So that a pilot can see a spraying drone in poor light, each of its six motor pods shows a red light at its outer end; 12,000 a year are needed of the window that lets this light out and keeps spray from the diodes behind. It closes a notch in a cast front wall 1.8 mm thick, 22 mm wide at its floor, 6.5 mm deep, open at the top and 2° wider toward it. The wall leans inward by 2° toward its foot. Its face is 40 mm wide, with corners rounded to 3.5 mm, and 8.5 mm high from the notch's top, and an upper casting with a soft gasket comes down on that top edge.

Because the notch is open above, the window can simply drop in, and the upper casting then shuts it. Polycarbonate coloured red in the mass needs no paint that stones could chip, and survives knocks at the end of an arm.

Its front is a bar 39 mm wide and 8 mm high, standing up to 2.7 mm from the wall and bevelled at the ends. It covers the notch by about 8 mm on each side, nearly 6 mm of it over flat wall. The gap behind it for glue grows from 0.2 mm at the top to 0.6 mm at the foot, because wall and bar lean apart.

The bar reaches 1.5 mm below the notch's floor and is glued along that lap too. A bar only as high as the notch is deep, 6.5 mm, would not cover the wall there at all: the glue would have no land, and spray could get in from below. The wall's face goes on for 2 mm below the notch, so the bar ends 0.5 mm above its foot. The hooks are 6.5 mm high and stand on the notch's floor.

Two hooks reach back through the notch and catch behind the wall with 0.3 to 0.5 mm to spare, so the window is held even if the glue fails. Their sides taper like the notch, so they go in freely and fit at the bottom.

Apart from draft, the piece has one profile down to the hooks' feet, and below them the bar goes on alone. It lies wholly in one half of the mould, needs no slide, and is gated behind a hook where the mark doesn't show.

The part in FreeCAD (millimetres):

```python
"""Lamp lens. x = 0 is the cover's front wall; the lens drops into its notch and the housing holds it down."""

import math

import FreeCAD as App
import Part
from FreeCAD import Vector

DRAFT = 1  # mouldings
CAST_DRAFT = 2  # die castings
POD_WALL = 1.8
LENS_WIDTH, LENS_HEIGHT, LENS_THICK, LENS_WINDOW = 39, 6.5, 2.5, 22
LENS_LAP = 1.5  # the bar reaches so far below the notch's floor, to be glued to the wall there


def both_sides(half):
    """A whole outline from its right half, which runs upward."""
    return half + [(-x, y) for x, y in reversed(half) if x]


def inset(corners, distance):
    """The corners of a convex, counterclockwise polygon, with each side moved inward."""
    moved = []
    for i, corner in enumerate(corners):
        u = (corner - corners[i - 1]).normalize()
        v = (corners[(i + 1) % len(corners)] - corner).normalize()
        moved.append(corner + (v - u) * (distance / u.cross(v).z))
    return moved


def box_plan(x0, x1, y0, y1):
    return [(x0, y0), (x1, y0), (x1, y1), (x0, y1)]


def prism(points, start, end, draft):
    """The polygon, at height start, drawn out to end; it narrows by the draft."""
    first = [Vector(x, y, start) for x, y in points]
    last = inset(first, abs(end - start) * math.tan(math.radians(draft)))
    last = [p + Vector(0, 0, end - start) for p in last]
    wires = [Part.makePolygon(corners + corners[:1]) for corners in (first, last)]
    return Part.makeLoft(wires, True, True)


neck, back = LENS_WINDOW / 2 - 0.05, -POD_WALL - 0.5
lens = prism(both_sides([(LENS_WIDTH / 2, 0.15), (LENS_WIDTH / 2 - 0.5, 1.4), (LENS_WIDTH / 2 - 3, LENS_THICK)]), 0, -LENS_HEIGHT - LENS_LAP, DRAFT)
lens.rotate(Vector(0, 0, 0), Vector(0, 0, 1), -90)

hook = prism(box_plan(back - 1, 1, neck - 1.8, neck + 0.2), 0, -LENS_HEIGHT, CAST_DRAFT)
hook = hook.fuse(prism(box_plan(back - 1.4, back, neck - 1.5, neck + 1.4), 0, -LENS_HEIGHT, 0.5))
for side in (hook, hook.mirror(Vector(0, 0, 0), Vector(0, 1, 0))):
    lens = lens.fuse(side)

result = lens.removeSplitter()
Part.show(result)
```
